People stand round a glass vacuum jar and watch a coating run. A clear cylinder round the jar guards them; this part closes its top.

- The cylinder is polycarbonate, 340 mm outside, with a 4 mm wall. At its seam a strap adds 1.5 mm outside. Both end level at the top rim, the datum.
- The jar's crown is 5 mm below the rim.
- If the evacuated 22 l jar breaks, no glass may leave by the top. The air rushing in releases at most 0.101 MPa × 22 l = 2.2 kJ.
- The jar should be visible from above too.
- Guard and lid are lifted off together by hand for every loading, at shoulder height, so weight counts.
- Room air; wiped clean. 100 a year.

The lid has to stop glass and stay clear, so I use polycarbonate. Acrylic is as clear, but it could shatter under the same blow. Being the same plastic as the wall, the lid can be cemented to its rim all round, with no screw holes to start cracks.

It is a flat disc, 5 mm thick. A flat lid is enough, because the jar's crown stays 5 mm below the rim, and it can be routed straight from sheet. A dome would need a forming tool for 100 pieces a year.

The diameter is 343 mm: the cylinder's 340 mm plus the strap's 1.5 mm on each side. The lid therefore covers the seam as well.

It weighs 0.0924 m² × 5 mm × 1.2 kg/l = 0.55 kg, which is little to lift.

How much of the 2.2 kJ reaches the lid as flying glass cannot be worked out simply. The thickness and the cemented joint have to be proved by breaking a jar inside a guard.

CAD program (OpenSCAD, mm):

```openscad
// Guard lid.

$fn = 360;

GUARD_D = 340;
GUARD_LID = 5;
STRAP_T = 1.5;

d = GUARD_D + 2 * STRAP_T;
length = GUARD_LID;

cylinder(h = length, d = d);
```
